The last motor of a robot arm sticks out of the back of the wrist and needs a cover against coolant and knocks. Datum: the wrist's milled rear face, on the motor's axis.

- Face about 106 x 156, with M4 threads at ±30 across and ±71 along.
- The motor stands out 80 square to 14 mm, 72 round to 19 mm, 64 round to 34 mm, and its sockets to 47 mm.
- Two leads come up through a slot 36 wide that reaches 56 from the axis along the long side, then bend over to the sockets.
- The wrist swings inside a fork, about a pivot that crosses the motor's axis 70 mm inside the face and runs along the long side. Nothing may reach further than 152 mm from this pivot, or 82 mm along it from the motor's axis. At the slot's end the hood also sweeps over two stop pins on the fork's cheek: they stand 98 to 130 mm from the pivot, and leave only 67 mm along it there.

The hood comes off for plug changes. We need 400 a year; keep it light.

This is a deep box, needed 400 times a year and knocked about at the end of an arm. Sand-cast A356 gives that shape in one light piece, with only the joint face milled and the screw holes drilled and spot-faced.

The box is 106 x 128 and 68 high, with 4 mm walls. Its inside is 64 high, which leaves 17 mm over the sockets for plugs and bending leads. At both ends of the long side a shallow bulge, 46 wide, gives 3 mm more room where the leads come up. As both ends have it, the hood fits either way round.

Draft and rounded edges bring its far corners to about 146 mm from the pivot, inside the 152 allowed. The lugs reach 78 mm along the pivot, against 82.

The stop pins keep the bulges down to 22 mm high. At 35 mm the one at the slot's end would reach 107 mm from the pivot and 66 mm along it, so it would pass the pins with only about 1 mm, and two sand castings can stray by more than that. At 22 mm both end 95 mm from the pivot, 3 mm short of the pins, and are 18 mm high inside, which still gives their room beside the motor's square end. The plain walls above them pass over the pins with 3 mm.

The M4 screws sit on lugs 7 mm thick outside the walls, so they come out without touching the motor and leave the joint unbroken.

The model, in CadQuery:

```python
"""Motor hood."""

import math
import cadquery as cq

STOCK = 3  # on cast faces that are machined
DRAFT = 1.5
SLOPE = math.tan(math.radians(DRAFT))
CLEAR = {3: 3.4, 4: 4.5, 5: 5.5, 6: 6.6, 8: 9, 10: 11, 12: 13.5, 16: 17.5, 20: 22}
SPOT = {4: 9, 5: 10, 6: 11, 8: 15, 10: 18, 12: 20, 16: 28, 20: 42}
WRIST_R = 79
HOOD_SIZE, HOOD_H, HOOD_WALL, HOOD_LUG, HOOD_SCREWS = (106, 128), 68, 4, 7, (60, 142)
HOOD_PAD = (46, 3, 22)  # the bulges' width, depth and height; they end short of the fork's stop pins


def oblong(w, h, corner, z):
    """A rounded rectangle at height z."""
    return cq.Sketch().rect(w, h).vertices().fillet(corner).moved(cq.Location((0, 0, z)))


def drafted(w, h, corner, z0, z1):
    """A cast prism: a rounded rectangle at z0, drawn in by the draft toward z1."""
    inset = (z1 - z0) * SLOPE
    return (
        cq.Workplane("XY")
        .placeSketch(
            oblong(w, h, corner, z0),
            oblong(w - 2 * inset, h - 2 * inset, corner - inset, z1),
        )
        .loft(ruled=True)
    )


def motor_hood_skin():
    lug_top = HOOD_LUG + 1.5
    return (
        drafted(*HOOD_SIZE, 8, -STOCK, HOOD_H)
        .faces(">Z").edges().fillet(3)
        .union(drafted(HOOD_SCREWS[0] + 16, 2 * WRIST_R - 2, 6, -STOCK, lug_top))
        .union(drafted(HOOD_PAD[0], HOOD_SIZE[1] + 2 * HOOD_PAD[1], 2, -STOCK, HOOD_PAD[2]))
    )


def motor_hood_room():
    return (
        drafted(*[s - 2 * HOOD_WALL for s in HOOD_SIZE], 6, -STOCK - 1, HOOD_H - HOOD_WALL)
        .faces(">Z").edges().fillet(3)
        .union(
            drafted(
                HOOD_PAD[0] - 2 * HOOD_WALL,
                HOOD_SIZE[1] + 2 * (HOOD_PAD[1] - HOOD_WALL),
                2,
                -STOCK - 1,
                HOOD_PAD[2] - HOOD_WALL,
            )
        )
    )


skin = motor_hood_skin()
room = motor_hood_room()

# joint face
joint_stock = cq.Workplane("XY", origin=(0, 0, -STOCK - 1)).box(
    HOOD_SIZE[0] + 10, 2 * WRIST_R + 6, STOCK + 1, centered=(True, True, False)
)
piece = skin.cut(room).cut(joint_stock)

# screw holes and screw seats
result = (
    piece.copyWorkplane(cq.Workplane("XY", origin=(0, 0, HOOD_LUG + 1.5)))
    .rarray(*HOOD_SCREWS, 2, 2)
    .cboreHole(CLEAR[4], SPOT[4], 1.5)
)
```
